Cold units in a chiller must not chill the steel that carries them, or it will drip in a room with a dew point of 9.5 °C. Design one spacer for a cold and a warm plate exchanger and a cold suction accumulator.

- Each exchanger hangs on four M8 studs: two pairs 320 mm apart, the studs of a pair 60 mm apart. One spacer goes on each pair.
- The studs are 35 mm long. Behind the spacer they pass a steel bar, 50 mm wide and 6 mm thick, and take a 6.8 mm nut.
- 19 mm of foam must fit between the cold exchanger's back and the upright behind the bar.
- The accumulator's foot is 50 mm wide and has two M8 bolts 198 mm apart. A spacer lies under each end, with at least 13 mm of foam between.
- Surfaces reach −28 °C.
- An exchanger weighs up to 20 kg filled, the accumulator 10 kg.
- 240 a year.

The spacer has to block heat and still be stiff enough to bolt through. Phenolic laminate is stiff and blocks most of the heat: it conducts roughly 0.3 W/m K, against about 50 for steel, and doesn't creep away under a nut as foam would.

Thickness has two limits. The foam needs 19 mm, of which the bar gives 6, so the pad must be at least 13 mm. The stud allows at most 35 − 6 − 6.8 = 22 mm. At 15 mm the foam has 2 mm to spare, and the nut is fully engaged. The same 15 mm gives the accumulator its foam space.

The pad alone doesn't keep the bar behind the cold exchanger dry. With that bar at 9.5 °C, 3.3 W would leave it through the pad and about 1.7 W through the two stainless studs. A room at 22 °C gives back only some 0.5 W there, and to bring the other 4.5 W along 81 mm of bar, the upright would have to be at 34 °C. So a bare bar would sink to about 0 °C at its free end, nearly 10 °C under the dew point, and drip. The designer of the cold exchanger's lagging is therefore asked to carry it on round each bar, its nuts and the stud ends: 13 mm of closed-cell foam, sealed from the free end to the upright. The studs end 35 − 15 − 6 = 14 mm behind the bar, so the foam reaches 27 mm behind it. Under the foam the bar gets colder still, but no damp air reaches it. The upright itself then stays at about 12 °C or more.

The pad is 50 mm wide, like the bar and the accumulator's foot, so it is sawn from strip and only drilled. Two 8.5 mm holes, 60 mm apart, take a pair of studs. At 90 mm long, the pad leaves 15 mm from each hole's centre to the end. Under the accumulator one hole takes the foot's bolt, and the other stays empty.

The part in CadQuery (millimetres):

```python
"""Exchanger pad. Keeps most of the cold from the frame, and leaves room for foam behind the evaporator and under the accumulator."""

import cadquery as cq

BAR_W = 50
HX_PAD_L, HX_PAD_T, HX_PAD_HOLE = 90, 15, 8.5  # the accumulator stands on two of the exchangers' pads
HX_STUDS = (60, 320)


result = (
    cq.Workplane("XY")
    .rect(HX_PAD_L, BAR_W)
    .extrude(HX_PAD_T)
    .pushPoints([(HX_STUDS[0] / 2, 0), (-HX_STUDS[0] / 2, 0)])
    .circle(HX_PAD_HOLE / 2)
    .cutThruAll()
)
```
